This gear drives the hollow outer shaft of a robot's wrist. Its pinion has 47 teeth of module 2.5, 24 mm wide, and runs 165 mm from the shaft's axis.

Take the face of the shaft's own ball bearing (50 x 80 x 16) as zero. The shaft's seat is 50.02 mm across and ends at 21 mm, with a 6 x 6 x 14 key centred at 10 mm. The pinion's teeth lie from 12 to 36 mm. A second shaft runs inside the first, and its bearing, 35 x 62 x 14, must be carried by your gear and end flush at 36 mm, where the next wheel's hub begins.

Peak torque is 90 N m at up to 1,650 rpm, in both directions, in grease. The gear stays on its shaft for life. Quantity: 150 a year.

Centre distance and pinion fix the tooth count: 2 × 165 / 2.5 - 47 = 85. The teeth match the pinion's 24 mm width. At 90 N m they carry 90 / 0.106 = 850 N, or about 32 MPa at the root, so wear matters more than strength. Hence 16MnCr5, hobbed, case-hardened and ground.

The toothed end is bored 62 mm across and 14 mm deep as a press seat for the inner shaft's bearing. That puts the bearing inside the gear's 36 mm length. The remaining 22 mm of bore takes the outer shaft, which stops 1 mm short of the bearing.

The bore is 49.97 mm, so the gear goes on warm with 0.05 mm of interference, and the key backs the grip. The hub is 64 mm across: 4.2 mm remains over the keyway, and its end touches the neighbouring bearing's inner ring but not its outer one.

The model, in build123d:

```python
"""Roll wheel. z = 0 is its toothed end, at the brief's 36 mm; z runs toward the 50 x 80 x 16 bearing, whose face is at z = 36."""

import math
from functools import cache
from typing import NamedTuple
from build123d import *

LEAD_IN = 0.5  # chamfer on turned edges
BACKLASH = 0.12  # off each gear's teeth
Z = Vector(0, 0, 1)


def sin(degrees):
    return math.sin(math.radians(degrees))


def cos(degrees):
    return math.cos(math.radians(degrees))


def interference(d):
    """Of a bearing's ring. It grows with the size, as in the fits m5 and N7."""
    return 0.014 if d < 30 else 0.02 if d < 50 else 0.022


def press_seat(d):
    return d - interference(d)


def press_bore(d):
    """Of a gear that goes warm onto a shaft ground oversize, as for a bearing's ring. Bore and shaft together are twice as tight as ground sizes stray."""
    return d - 0.03


def up(height):
    return Pos(0, 0, height)


FLOOR = Location()


def ring(d, bore, start, end, place=FLOOR):
    return revolved([(bore / 2, start), (d / 2, start), (d / 2, end), (bore / 2, end)], place)


def block(xs, ys, zs, radius=0):
    """A box between the given limits, with all edges rounded."""
    box = Solid.make_box(*(abs(b - a) for a, b in (xs, ys, zs)), Plane((min(xs), min(ys), min(zs))))
    return box.fillet(radius, box.edges()) if radius else box


def corners(points):
    """The circles that round a polygon's corners: (x, y) or (x, y, radius), anticlockwise."""
    circles = []
    for before, here, after in zip([points[-1], *points], points, [*points[1:], points[0]]):
        a, p, b = (Vector(*q[:2]) for q in (before, here, after))
        into, out = (p - a).normalized(), (b - p).normalized()
        radius = math.copysign(here[2] if len(here) > 2 else 0, into.cross(out).Z)
        centre = p + Z.cross(into + out) * (radius / (1 + into.dot(out)))
        circles.append((centre.X, centre.Y, radius))
    return circles


def outline(circles, inset=0):
    """The taut line round circles (x, y, radius), anticlockwise; a negative radius is a hollow."""
    circles = [(Vector(x, y), r - inset) for x, y, r in circles]
    if len(circles) == 1:
        return Wire.make_circle(circles[0][1])
    normals = []
    for (a, ra), (b, rb) in zip(circles, circles[1:] + circles[:1]):
        way = (b - a).normalized()
        lean = (ra - rb) / (b - a).length
        normals.append(way * lean + way.cross(Z) * math.sqrt(1 - lean * lean))
    edges = []
    for k, (centre, r) in enumerate(circles):
        before, after, (next_centre, next_r) = normals[k - 1], normals[k], circles[(k + 1) % len(circles)]
        if r:
            edges.append(Edge.make_tangent_arc(centre + before * r, Z.cross(before), centre + after * r))
        edges.append(Edge.make_line(centre + after * r, next_centre + after * next_r))
    return Wire(edges)


def revolved(profile, place=FLOOR):
    """A round body about z from its half section: (radius, z) or (radius, z, corner radius)."""
    return place * Solid.revolve(Plane.XZ * Face(outline(corners(profile))), 360, Axis.Z)


class Round(NamedTuple):
    """A turned shape along z. outside and bore: steps (diameter, the z at which the step ends), from start."""
    start: float
    outside: list
    bore: list = []
    circlips: list = []  # (shaft diameter, z of the circlip's lower face)
    keys: list = []  # (shaft diameter, z of the key's middle, its length)
    mouth: float = LEAD_IN  # the bore's chamfers

    def edge(self, steps, way):
        """One side of the half section, from start to end, with its outer corners chamfered."""
        points, z, lead = [], self.start, LEAD_IN if way > 0 else self.mouth
        for k, (d, end) in enumerate(steps):
            r = d / 2
            opens = d and (k == 0 or way * (d - steps[k - 1][0]) > 2 * LEAD_IN)
            closes = d and (k == len(steps) - 1 or way * (d - steps[k + 1][0]) > 2 * LEAD_IN)
            points += [(r - way * lead, z), (r, z + lead)] if opens else [(r, z)]
            points += [(r, end - lead), (r - way * lead, end)] if closes else [(r, end)]
            z = end
        return points

    def section(self):
        return self.edge(self.outside, 1) + self.edge(self.bore or [(0, self.outside[-1][1])], -1)[::-1]


KEY_WIDTH = 6
KEY_HUB = 2.8


def tooth_flank(module, teeth, virtual=None):
    """Root, middle and tip of an involute flank, as (height over the pitch circle, half the tooth's angle)."""
    virtual = virtual or teeth
    r = module * virtual / 2
    involute = lambda angle: math.tan(angle) - angle
    half = lambda h: (math.pi / 2 - BACKLASH / module) / virtual + involute(math.radians(20)) - involute(math.acos(min(1, r * cos(20) / (r + h))))
    return [(h, math.degrees(half(h)) * virtual / teeth) for h in (-1.25 * module, -0.1 * module, module)]


def toothed(flank, teeth):
    """The closed edge of a wheel. flank: three (radius, z, half angle) from root to tip."""
    edges, step = [], 360 / teeth
    for k in range(teeth):
        rising, falling, following = ([Vector(r * cos(turn + way * half), r * sin(turn + way * half), z) for r, z, half in flank]
                                      for turn, way in ((k * step, -1), (k * step, 1), ((k + 1) * step, -1)))
        edges += [Edge.make_three_point_arc(*rising), Edge.make_line(rising[2], falling[2]),
                  Edge.make_three_point_arc(*falling[::-1]), Edge.make_line(falling[0], following[0])]
    return Wire(edges)


class Gear(NamedTuple):
    """A spur gear along z from 0: its teeth from 0 to face, then a hub to length. recess: a seat in the toothed end."""
    module: float
    teeth: int
    face: float
    hub: float
    length: float
    bore: float
    keyway: tuple = (KEY_WIDTH, KEY_HUB)
    recess: tuple = ()

    def blank(self):
        return Round(0, [(self.module * (self.teeth + 2), self.face), (self.hub, self.length)], [*([self.recess] if self.recess else []), (self.bore, self.length)])


class Bearing(NamedTuple):
    bore: float
    d: float
    width: float
    sealed: bool = False

    CORNER = 0.6

    def balls(self, play=0):
        return up(self.width / 2) * Solid.make_torus((self.bore + self.d) / 4, 0.14 * (self.d - self.bore) + play)

    @cache
    def inner(self):
        """The inner ring, drawn with the balls' track."""
        r, land = self.bore / 2, self.bore / 2 + 0.16 * (self.d - self.bore)
        return revolved([(r, 0, self.CORNER), (land, 0), (land, self.width), (r, self.width, self.CORNER)]) + self.balls()

    @cache
    def outer(self):
        r, land = self.d / 2, self.d / 2 - 0.16 * (self.d - self.bore)
        seals = [ring(2 * land + 1, self.bore + self.d - 2 * land + 0.1, z, z + 0.8) for z in (0.3, self.width - 1.1) if self.sealed]
        return revolved([(land, 0), (r, 0, self.CORNER), (r, self.width, self.CORNER), (land, self.width)]) + seals - self.balls(0.04)


B6004, B6204, B6907, B6007, B6010, B6820 = (Bearing(*s) for s in [(20, 42, 12), (20, 47, 14), (35, 55, 10), (35, 62, 14), (50, 80, 16, True), (100, 125, 13)])
ROLL_WHEEL = Gear(2.5, 85, 24, 64, 36, press_bore(B6010.bore), recess=(press_seat(B6007.d), B6007.width))
gear = ROLL_WHEEL

r = gear.module * gear.teeth / 2
rim = toothed([(r + h, 0, half) for h, half in tooth_flank(gear.module, gear.teeth)], gear.teeth)
width, depth = gear.keyway
blank = gear.blank()
with BuildPart() as part:
    extrude(Face(rim), gear.face, dir=Z)
    add(revolved([(0, gear.face), *blank.edge(blank.outside, 1)[4:], (0, gear.length)]))
    add(revolved([(0, 0), *blank.edge(blank.bore, -1), (0, gear.length)]), mode=Mode.SUBTRACT)
    add(block((0, gear.bore / 2 + depth), (-width / 2, width / 2), (0, gear.length)), mode=Mode.SUBTRACT)

result = part.part
```
